On a six-legged tabletop walker the middle pair of legs rocks ±12° about a fore-and-aft servo shaft 49.1 mm above the floor, pressing one foot down to lift the other feet on that side. Design its main layer, to which a 2 mm facing of the same outline is glued: it bolts to the servo's arm with M2 screws 9 mm either side of the shaft, leaves access to a central screw with a 3.8 mm head, and touches the floor 65 mm either side. The deck's top lies 11.1 mm below the shaft and reaches 12 mm out on both sides; each foot sees up to 1 N when walking and 5 N when the standing robot is pressed. Make 50 a year.

The pair moves in its own plane, so a flat 3 mm plywood piece carries the load edgewise, where it is stiff. It is laser-cut in one piece from foot to foot.

The thigh is 6 mm deep. Its underside is 5 mm below the shaft, and at 12° it still passes the deck's edge by 3.4 mm. With the facing the section is 5 x 6 mm, and 5 N at the foot gives 5 x 49.5/30 = 8 MPa beside the hub.

From the thigh a shin 5.2 mm wide leans out 26.5° to the floor. It ends in a flat only 1 mm wide, with the outer corner cut away from 5 mm up. A full-width end would touch at 71 mm when the leg rocks down, and the servo would need more torque.

The hub is 10 mm deep round the 2.2 mm screw holes and the 4.6 mm central hole.

CAD program (build123d, mm):

```python
"""Middle legs inner, drawn from the servo's shaft, with x toward the floor."""

import math
from build123d import *

PLY = 3  # frame, feet, horn stalk and each leg pair's inner layer
PLAY = 0.25  # a tab in its slot
M2_HOLE = 2.2
M2_HEAD_HOLE = 4.6
SERVO_AXIS = 6.1  # from the lead's end of the case
ARM_SCREW_R = 9
SHELF_Z = 43  # top face
ROCK_Z = SHELF_Z + SERVO_AXIS
HUB_W, HUB_Y, HUB_END = 10, 11.5, 15.5
FOOT_Y = 60.5
FOOT_W = 7.4
THIGH_W, SHIN_W, SHIN_LEAN = 6, 5.2, 26.5
MIDDLE_FOOT_Y, SOLE, TOE_RISE = 65, 1, 5


def cos(angle):
    return math.cos(math.radians(angle))


def tan(angle):
    return math.tan(math.radians(angle))


def anticlockwise(points):
    area = sum(a[0] * b[1] - a[1] * b[0] for a, b in zip(points, points[1:] + points[:1]))
    return points if area > 0 else points[::-1]


def both_sides(half):
    """An outline from its half on the +y side."""
    return anticlockwise(half + [(x, -y) for x, y in half[::-1] if y])


def leg_layer(half, thickness, screw_hole, foot_x=None):
    """One layer of a leg pair. The inner layer takes the screws; the outer one sinks their heads."""
    with BuildPart() as layer:
        with BuildSketch():
            Polygon(*both_sides(half), align=None)
            Circle(M2_HEAD_HOLE / 2, mode=Mode.SUBTRACT)
            with GridLocations(0, 2 * ARM_SCREW_R, 1, 2):
                Circle(screw_hole / 2, mode=Mode.SUBTRACT)
            if foot_x:
                with Locations(*[Location((foot_x, y), turn) for y in (-FOOT_Y, FOOT_Y) for turn in (0, 90)]):
                    Rectangle(FOOT_W + PLAY, PLY + PLAY, mode=Mode.SUBTRACT)
        extrude(amount=thickness)
    return layer.part


thickness = PLY
screw_hole = M2_HOLE

under, top = HUB_W / 2, HUB_W / 2 - THIGH_W

def shin(x, side):
    return (x, MIDDLE_FOOT_Y - (ROCK_Z - x) * tan(SHIN_LEAN) + side * SHIN_W / cos(SHIN_LEAN))

half = [shin(under, 0), shin(ROCK_Z, 0), (ROCK_Z, MIDDLE_FOOT_Y + SOLE), shin(ROCK_Z - TOE_RISE, 1), shin(top, 1), (top, HUB_END), (-HUB_W / 2, HUB_Y)]

result = leg_layer(half, thickness, screw_hole)
```
